Inside a waiter robot's shoulders, a cross member holds both arms, and the arms carry the trays. Measure from its middle, x sideways, y rearward, z up. Each arm is a steel tube 20 mm in outside diameter that lies along the x axis from x ±50 outward past ±150, cross-drilled 6.2 mm in the y direction at ±66 and ±114. An upright steel plate 100 mm wide, welded on, touches the member's back at y 12.5, and a neck tube coped to a 25 mm cylinder is welded on top at x 0. Ribs in the sleeves begin at x ±149. Each arm brings 86 N down, 322 mm ahead of the axis, and must come out for repair without play when refitted. The need is 200 a year.

The arm's load is mostly twist: 86 N x 0.322 m = 28 N m a side. A round tube takes that well, and 25 x 3 steel matches the neck's cope and the plate. It is sawn to 260 mm, which ends short of the sleeve ribs.

The arm tubes must slide in, yet sit tight. The 19 mm bore is drilled out to 20.2 mm for 82 mm at each end, after welding, so that weld distortion doesn't spoil the seat. A 3 mm slit, 76 mm long, opens the underside of each end. Two M6 bolts pass through 6.2 mm holes across the slit and draw the bar shut on the arm. Taking up 0.2 mm on diameter closes the slit by only 0.6 mm.

A slit tube is weak in twist. The slit therefore ends at x 54, and the arm tube runs 4 mm past it into the closed part. The arm tube carries the twist as far as the inner bolt at x 66; from there the last 12 mm of slit bar must take it, which needs a proof load.

CAD program (CadQuery, mm):

```python
"""Shoulder bar, drawn on end: z runs along it from its right end to its left, with its middle at z = 130; +x is down and +y rearward."""

import cadquery as cq

BAR_D = 25
BAR_WALL = 3
BAR_L = 260
BAR_SEAT, CORE_PLAY, BAR_SLIT = 82, 0.2, (3, 76)  # a round sleeve, drilled out and slit at each end: the bolts draw it shut on the cores' drawn tube
CORE_D = 20
CORE_BOLT_X = (66, 114)

SIDES = (1, -1)  # the robot's left and right

CORE_BOLTS = [side * x for side in SIDES for x in CORE_BOLT_X]

seat, (width, length) = (CORE_D + CORE_PLAY) / 2, BAR_SLIT

bolts = (
    cq.Workplane("XZ")
    .pushPoints([(0, BAR_L / 2 + x) for x in CORE_BOLTS])
    .circle(6.2 / 2)
    .extrude(BAR_D, both=True)
)
slits = (
    cq.Workplane("YZ")
    .pushPoints([(0, 0), (0, BAR_L)])
    .slot2D(2 * length, width, 90)
    .extrude(BAR_D)
)

bar = (
    cq.Workplane("XY")
    .circle(BAR_D / 2)
    .circle(BAR_D / 2 - BAR_WALL)
    .extrude(BAR_L)
    .cut(bolts)
    .faces("<Z")
    .workplane(origin=(0, 0, 0))
    .cskHole(2 * seat, 2 * (seat + 0.5), 90, depth=BAR_SEAT)
    .faces(">Z")
    .workplane(origin=(0, 0, BAR_L))
    .cskHole(2 * seat, 2 * (seat + 0.5), 90, depth=BAR_SEAT)
    .cut(slits)
)

result = bar
```
